- Job: one of four blades that enter a film liner's mouth and spread it from inside.
- Seat: the underside of a holder's lip, 18 mm wide and 14 mm long, ending at a block. Datum: the block's face.
- Threads in the lip: two M3, 7 mm from the datum and 9 mm apart across the finger.
- Reach: the tip at least 100 mm from the datum. The last 60 mm enters the liner and may be at most 8 mm wide and 4 mm thick.
- Load: the jaw pushes with 45 N, square to the seat. The film turns a corner at the finger, so it also pulls sideways with 45 N. At worst both act at the tip.
- It must not bend for good, rust or snag film. It is wiped daily.
- 160 a year.

Bending at the tip load settles the material. The finger is 109 mm long, and its last 63 mm is a blade 6 mm wide and 3.5 mm thick. At the blade's root, 45 N × 63 mm gives 231 N/mm² across the thickness and 135 across the width, so 366 at one corner. Annealed 304 yields well below that. Hardened 17-4PH yields at about 1,000 and still resists rust.

Behind the blade the finger is 5 mm thick. Near the pad the stress is then lower, about 300 N/mm², although the lever is longer. Fillets of 3.5 mm lead into the pad, which fills the 18 × 14 mm seat and has two 3.4 mm holes for the M3 screws.

The outline is milled from flat bar, the blade is thinned from one face, and the piece is then hardened. The tip is a full round, and tumbling takes the sharpness off the blade's edges so that film slides over them.

CAD program (OpenSCAD, mm):

```openscad
// Finger.

$fn = 96;

CLEARANCE_3 = 3.4;  // clearance hole for an M3 screw
JAW_WIDTH = 18;
FINGER_PAD = 14;
FINGER_LENGTH = 109;
FINGER_BLADE = 63;
FINGER_THICK = 5;
FINGER_THIN = 3.5;
FINGER_WIDTH = 6;
FINGER_SCREWS_APART = 9;
FINGER_FILLET = 3.5;

SIDES = [-1, 1];
step = FINGER_BLADE - FINGER_LENGTH;
eps = 0.01;

module outline() {
    // fillets the inner corners between finger and pad
    offset(r = -FINGER_FILLET) offset(delta = FINGER_FILLET) {
        hull() {
            translate([-FINGER_LENGTH + FINGER_WIDTH / 2, 0])
                circle(d = FINGER_WIDTH);
            translate([-FINGER_PAD, -FINGER_WIDTH / 2])
                square([FINGER_PAD, FINGER_WIDTH]);
        }
        translate([-FINGER_PAD, -JAW_WIDTH / 2])
            square([FINGER_PAD, JAW_WIDTH]);
    }
}

module finger() {
    difference() {
        translate([0, 0, -FINGER_THICK])
            linear_extrude(FINGER_THICK)
                outline();

        // the blade that enters the bag
        translate([-FINGER_LENGTH - eps, -JAW_WIDTH / 2, FINGER_THIN - FINGER_THICK])
            cube([FINGER_BLADE + eps, JAW_WIDTH, FINGER_THICK - FINGER_THIN + eps]);

        // screw holes
        for (s = SIDES)
            translate([-FINGER_PAD / 2, s * FINGER_SCREWS_APART / 2, -FINGER_THICK - eps])
                cylinder(d = CLEARANCE_3, h = FINGER_THICK + 2 * eps);
    }
}

finger();
```
